One end of a chiller's condenser needs a support that holds its tubes and fixes it between a wall and a fan plate. The datum is the centre of the fin block, which is 44 mm deep, 192 high and ends 73.1 mm to the side. Sixteen 8 mm copper tubes come out there in two upright rows, 10.4 mm in front of and behind the centre. Within a row they are 24 mm apart; the front row starts 90 mm below the centre and the rear row 78 mm below. They go in thinner and are expanded in place to these 8 mm. The wall's face is 24.5 mm in front and the fan plate's 39 mm behind; each has 4.5 mm holes 84 mm to the side, 70 mm above and below. A side wall stands 95 mm out. Core, fan and fan plate weigh 1.5 kg, shared with a mirrored support. It's warm, dry air, and 2,000 a year.

The tubes want a flat plate across them, and the wall and the fan plate want two faces at right angles to it. A channel gives all three from one lasered blank with two bends. At some 7 N of weight, 1.5 mm galvanised steel is ample, and the air is dry.

The web stands 74 mm from the centre, just under 1 mm clear of the last fin. Its sixteen 8 mm holes close on the tubes when these are expanded, so the tubes themselves hold the core and no bracket is brazed on. The holes keep about 7 mm from the bends.

The flanges turn outward, away from the fins, and are 63.5 mm apart over their outsides, which fills the space from wall to fan plate. Each is 17 mm wide and has two 3.3 mm pilot holes for tapping screws driven from outside. The plate is as high as the fins, 192 mm. It is tumbled to clear the burrs.

CAD program (FreeCAD, mm):

```python
"""Tube plate. The fin block's centre is at (0, 52, 128); X points to the side, Y to the fan plate and Z up."""

import math
import FreeCAD as App
import Part
from FreeCAD import Vector

SHEET = 1.5
END = 25
PILOT = 3.3
WALL_Y = END + 1
CORE_Y = 52
CORE_Z = 128
CORE_X = 74
CORE_H = 192
CORE_BACK = 91
TUBE_D = 8
TUBE_PITCH = 24
STAGGER = 60
ROW_PITCH = TUBE_PITCH * math.sin(math.radians(STAGGER))
TUBES = [(CORE_Y + (k % 2 - 0.5) * ROW_PITCH, CORE_Z + (k - 7.5) * TUBE_PITCH / 2) for k in range(16)]  # two staggered rows, from the bottom
CORE_SCREWS = [(x, CORE_Z + z) for x in (-84, 84) for z in (-70, 70)]

near, edge = WALL_Y + SHEET, CORE_X + 17


def block(depth):
    """Block bounded by the sheet's surface at this depth from its outside, with outside radii of 2 SHEET."""
    x = CORE_X + depth
    box = Part.makeBox(edge - x, CORE_BACK - near - 2 * depth, CORE_H, Vector(x, near + depth, CORE_Z - CORE_H / 2))
    bends = [e for e in box.Edges if abs(e.Length - CORE_H) < 1e-6 and e.CenterOfMass.x < x + 1e-6]
    return box.makeFillet(2 * SHEET - depth, bends)


plate = block(0).cut(block(SHEET))

drills = [Part.makeCylinder(TUBE_D / 2, SHEET, Vector(CORE_X, y, z), Vector(1, 0, 0)) for y, z in TUBES]
drills += [Part.makeCylinder(PILOT / 2, CORE_BACK, Vector(x, near, z), Vector(0, 1, 0)) for x, z in CORE_SCREWS[2:]]

result = plate.cut(drills).removeSplitter()
Part.show(result)
```
